A small motorized camera dolly has programming pads on a board under its roof, reached through a round 13 mm hole. We need a cover for that hole that service staff can pull out and push back by hand many times, and that keeps dust out on a table or a dry floor. The roof is flat for 25 mm across the hole and 2 mm thick, and the board lies 5.5 mm below its inner face; 10,000 covers are needed a year.

The cover has to hold without a tool or a separate fastener, so I make it a soft plug, injection moulded in TPE. Its neck is 13 mm across and 2 mm long, to match the hole and the roof. Below the roof a bead of 13.8 mm grips by 0.4 mm all round, then tapers to 12.4 mm as a lead-in. The plug is hollow from below, which leaves a skirt about 1.5 mm thick that can fold inward as the bead passes. The same softness lets the bead strip out of the mould without a slide.

The head is 18.5 mm across and 1.5 mm thick. It covers the hole's edge by 2.75 mm and stays on the flat. Inside, the plug reaches 1.5 mm past the roof and leaves 4 mm to the board.

The part in FreeCAD (millimetres):

```python
"""Top disc. A soft plug over the board's programming pads."""

import FreeCAD as App
import Part
from FreeCAD import Vector
import math

WALL = 2
PLUG_D = 18.5
PLUG_H = 1.5
PLUG_HOLE = 13

stem = PLUG_HOLE / 2
rim = PLUG_D / 2
radius = 0.6
bend = radius * (1 - math.sqrt(0.5))

rounding = Part.Arc(Vector(rim - radius, 0, PLUG_H),
                    Vector(rim - bend, 0, PLUG_H - bend),
                    Vector(rim, 0, PLUG_H - radius)).toShape()
sides = Part.makePolygon([Vector(u, 0, v) for u, v in (
    (rim, PLUG_H - radius), (rim, 0), (stem, 0), (stem, -WALL), (stem + 0.4, -WALL - 0.3),
    (stem - 0.3, -WALL - 1.5), (stem - 1.4, -WALL - 1.5), (stem - 1.6, 0), (0, 0),
    (0, PLUG_H), (rim - radius, PLUG_H))])
outline = Part.Face(Part.Wire([rounding] + sides.Edges))
plug = outline.revolve(Vector(0, 0, 0), Vector(0, 0, 1), 360)

result = plug
Part.show(result)
```
